The volume knob is what the owner of this amplifier touches most, and it should feel warm and match a wooden case. Distances run forward from the front wall's outer face.

- It turns in a 37 mm bore in the wall. A steel panel lies across the bore at -5.5 mm.
- The potentiometer's 6 mm shaft ends at +12.5 mm, with a flat 1.5 mm off its axis. A nut, 11.5 mm over its corners, reaches -3.5 mm, and the 7 mm threaded bush reaches -0.5 mm.
- A metal insert, 13.9 mm across and 12 mm long, grips the shaft and ends level with it. It is glued into the knob.
- An M4 set screw enters the insert from one side at +7 mm.
- The knob may be pushed with 100 N and must not rub on the panel.
- 300 a year.

Turned beech gives the warm touch, and turning needs no tooling. The grain runs along the axis, and lacquer protects it from hands.

A diameter of 33 mm leaves 2 mm all round in the bore. The knob is 24 mm long: 20 mm stands out to be gripped and 4 mm sits inside the wall, which hides the gap behind it.

A blind hole, 14 mm wide and 16.5 mm deep, takes the insert with a thin glue gap. Its bottom rests on the shaft's end, so a push goes straight into the shaft and the knob stays 1.5 mm off the panel. The pressure is 100 N / 22.5 mm² = 4.4 MPa on end grain, which beech bears easily, and 7.5 mm of wood remains in front. The open end of the hole also clears the nut and bush.

The set screw passes through a plain 4.5 mm hole on one side, since its thread is in the insert. Both rims have a 0.5 mm chamfer.

CAD program (CadQuery, mm):

```python
"""Knob. z runs forward from its rear end, which lies 4 mm behind the front wall's outer face."""

import cadquery as cq

KNOB_D = 33
KNOB_L = 24
KNOB_EDGE = 0.5
INSERT_D = 14
INSERT_SEAT = 16.5
GRUB_HOLE = 4.5
GRUB_Z = 11

grub_hole = (
    cq.Workplane("XZ", origin=(0, 0, GRUB_Z))
    .circle(GRUB_HOLE / 2)
    .extrude(KNOB_D)
)

knob = (
    cq.Workplane("XY")
    .circle(KNOB_D / 2)
    .extrude(KNOB_L)
    .edges("%CIRCLE")
    .chamfer(KNOB_EDGE)
    .faces("<Z")
    .workplane(origin=(0, 0, 0))
    .hole(INSERT_D, INSERT_SEAT)
    .cut(grub_hole)
)

result = knob
```
